A four-wheeled bogie slides up and down on a ball carriage. I need the piece that rises from the bogie's floor and bolts to that carriage.

Heights count from the floor's top, sideways positions from the cylinder's axis. The floor is 8 mm sheet, flat only from -74 to +22 mm; beyond that it bends up. The carriage has four M5 threads, only 6 mm deep, at -64 and -32 mm, 110 and 146 mm up. A 6 mm rib, 86 mm high, will stand against your part at the -74 mm edge.

The wheels sit off the cylinder's line, so the part is bent by 15.5 N m out of its plane, either way, thousands of times a shift. M5 x 18 screws are in stock. Yearly need: 36.

A plain upright plate does it, welded to the floor along its foot. It is 62 mm wide, from -74 mm, where the floor's bend ends, to -12 mm, which takes in both columns of screws.

The shallow threads settle the thickness. With 12.7 mm plate an M5 x 18 screw reaches 5.3 mm into the carriage, and so doesn't bottom at 6 mm. At that thickness 15.5 N m gives 9 MPa, low enough for a weld that is loaded both ways all day.

The holes are 5.5 mm, so the plate can settle square to the carriage before the screws are tightened. The plate is 221 mm high. Its outline is laser-cut from S235. The four holes are drilled: they are less than half as wide as the plate is thick, too narrow for a clean laser cut.

The part in build123d (millimetres):

```python
"""Bogie upright, drawn lying flat: x is sideways from the cylinder's axis, y is up from the floor's top, and z = 0 is the face against the carriage."""

from build123d import *

CLEAR = {4: 4.5, 5: 5.5, 6: 6.6, 8: 9, 10: 11, 12: 13.5}
GUIDE_20 = dict(w=20, h=17.5, screw=5, bore=9.5, sink=8.5, top=30, wide=44, long=77.5, holes=(36, 32), deep=6)
BOGIE_RAIL_Y = -48
BOGIE_Z = (1166, 1236)
BOGIE_BLOCK_Z = 1302
BOGIE_T = 8
BOGIE_UPRIGHT_T = 12.7
BOGIE_UPRIGHT_Y = (-74, -12)
BOGIE_TOP = 1395
RIGHT = (1, 0, 0)
BACK = (0, 1, 0)
UP = (0, 0, 1)
ON_BASE = (Align.CENTER, Align.CENTER, Align.MIN)


def facing(at, way, x=None):
    """A place whose z points along way."""
    return Location(Plane(at, x_dir=x or (BACK if abs(way[0]) > 0.9 else RIGHT), z_dir=way))


def rect(x0, y0, x1, y1):
    return [(x0, y0), (x1, y0), (x1, y1), (x0, y1)]


def blank(corners, thick, radius=0, z=0, mode=Mode.ADD):
    """An outline, extruded upward from z."""
    with BuildSketch(Plane.XY.offset(z)) as outline:
        with BuildLine():
            Polyline(corners, close=True)
        make_face()
        if radius:
            fillet(outline.vertices(), radius)
    extrude(outline.sketch, thick, dir=UP, mode=mode)


def drill(points, way, d, depth):
    """Holes that start at the points and run along way."""
    with Locations([facing(p, way) for p in points]):
        Cylinder(d / 2, depth, align=ON_BASE, mode=Mode.SUBTRACT)


def pierce(points, d, thick):
    """Holes through a plate that lies on z = 0."""
    drill([(x, y, 0) for x, y in points], UP, d, thick)


def block_holes(guide, along, across=0):
    """The four screws of a guide block, as (along the rail, across it)."""
    a, b = guide["holes"]
    return [(along + i * a / 2, across + j * b / 2) for i in (-1, 1) for j in (-1, 1)]


BOGIE_FLOOR = BOGIE_Z[0] + BOGIE_T
BOGIE_BOLTS = [(y, z) for z, y in block_holes(GUIDE_20, BOGIE_BLOCK_Z, BOGIE_RAIL_Y)]

with BuildPart() as upright:
    blank(rect(BOGIE_UPRIGHT_Y[0], 0, BOGIE_UPRIGHT_Y[1], BOGIE_TOP - BOGIE_FLOOR), BOGIE_UPRIGHT_T)
    pierce([(y, z - BOGIE_FLOOR) for y, z in BOGIE_BOLTS], CLEAR[5], BOGIE_UPRIGHT_T)

result = upright.part
```
